- Top nut of a suction cup's sliding stem. A lever lifts the stem by it, to peel a sheet off a stack.
- Datum: the stem's axis, at the shoulder below its top thread. Above it the stem runs on for 22 mm: a 3 mm runout groove, then 19 mm of M16 x 1.5.
- At rest, the nut hangs the stem on a bush whose flange, 30 mm in diameter, is level with the shoulder.
- The lever's toe is 10 mm thick and rounded to radius 7. Its middle lies 20 mm to one side of the axis and 15 mm behind it. Its top is 16 mm above the datum at rest, and it rises 23 mm, on an arc that ends 0.8 mm farther to that side.
- The stem may turn, so the toe can meet the nut at any angle.
- The toe pushes with up to 680 N.
- A hose fitting starts at the stem's top end.
- Oil and dust. 40 a year.

Because the stem can turn, the nut needs a round flange. At the top of its stroke the far corner of the toe lies 29 mm from the axis, so a 64 mm disc covers it with 3 mm to spare.

The disc is 6 mm thick and sits at the top of a 24 mm hub. Its underside is then 16 mm above the bush, where the toe reaches it. The hub is 22 mm long, uses all 19 mm of thread and ends level with the stem, below the hose fitting.

680 N acts up to 13.6 mm outside the hub. On a strip as wide as the hub that is 64 MPa, easy for C45.

All of it is turned from bar and tapped. A round nut gives a spanner no hold, so two 5 mm holes in the disc take a pin spanner. It goes on with thread locker, as the cup hangs on it and it has no lock of its own. Zinc plated.

The model, in CadQuery:

```python
"""Peel collar."""

import cadquery as cq

STEM_THREAD = 16
STEM_ENDS = (19, 22)
PEEL_DISC, PEEL_HUB, PEEL_PIN_HOLES = (64, 6), 24, (5, 24)  # the collar on the stem; holes for a pin spanner: diameter, radius


def both(size, middle=0):
    return (middle - size, middle + size)


def grid(xs, ys):
    return [(x, y) for x in xs for y in ys]


def disc(d, bottom, top):
    return cq.Workplane("XY", origin=(0, 0, bottom)).circle(d / 2).extrude(top - bottom)


def holes(body, d, points):
    """Holes along z."""
    return body.cut(cq.Workplane("XY").pushPoints(points).circle(d / 2).extrude(STEM_ENDS[1]))


collar = disc(PEEL_HUB, 0, STEM_ENDS[1])
collar = collar.union(disc(PEEL_DISC[0], STEM_ENDS[1] - PEEL_DISC[1], STEM_ENDS[1]))
collar = holes(collar, STEM_THREAD, [(0, 0)])
collar = holes(collar, PEEL_PIN_HOLES[0], grid([0], both(PEEL_PIN_HOLES[1])))

result = collar
```
